Where a 30 mm plastic cable conduit is held inside a robot's cast arm, it should rest on a smooth, flat seat and not on the milled iron. Two bought saddles, each 12 mm wide with 5.5 mm holes 44 mm apart, stand 28 mm apart along the conduit and press it down onto this part. Their four M5 screws go on into the casting. The pad there is milled flat and stands proud of the iron round it; it is 60 × 44 mm with 7 mm corners. Each robot has two such places, which makes 800 a year, and the conduit pulls to and fro as the arm moves.

All that is needed is a flat backing under two saddles, so it is a plain laser-cut plate of mild steel, painted black.

It measures 60 × 44 mm with 8 mm corners. That matches the raised pad, and no wall stands close round it, so the plate goes on without fitting and the screws alone place it. Four 5.5 mm holes, at ±22 and ±14 mm, match both the saddles and the threads below. The same screws hold saddles and plate, and no fastener is added.

At 3 mm the plate stays flat between the screws. Pulls along the conduit pass through the screws into the iron.

The model, in CadQuery:

```python
"""Conduit plate."""

import cadquery as cq

CLEAR = {3: 3.4, 4: 4.5, 5: 5.5, 6: 6.6, 8: 9, 10: 11}
CLAMP_PLATE = (60, 44)
CLAMP_PLATE_T = 3
CLAMP_SCREWS = (22, 14)


def corners(x, y):
    return [(x, y), (-x, y), (-x, -y), (x, -y)]


result = (
    cq.Workplane("XY")
    .box(*CLAMP_PLATE, CLAMP_PLATE_T, centered=(True, True, False))
    .edges("|Z")
    .fillet(8)
    .faces(">Z")
    .workplane(origin=(0, 0, CLAMP_PLATE_T))
    .pushPoints(corners(*CLAMP_SCREWS))
    .hole(CLEAR[5])
)
```
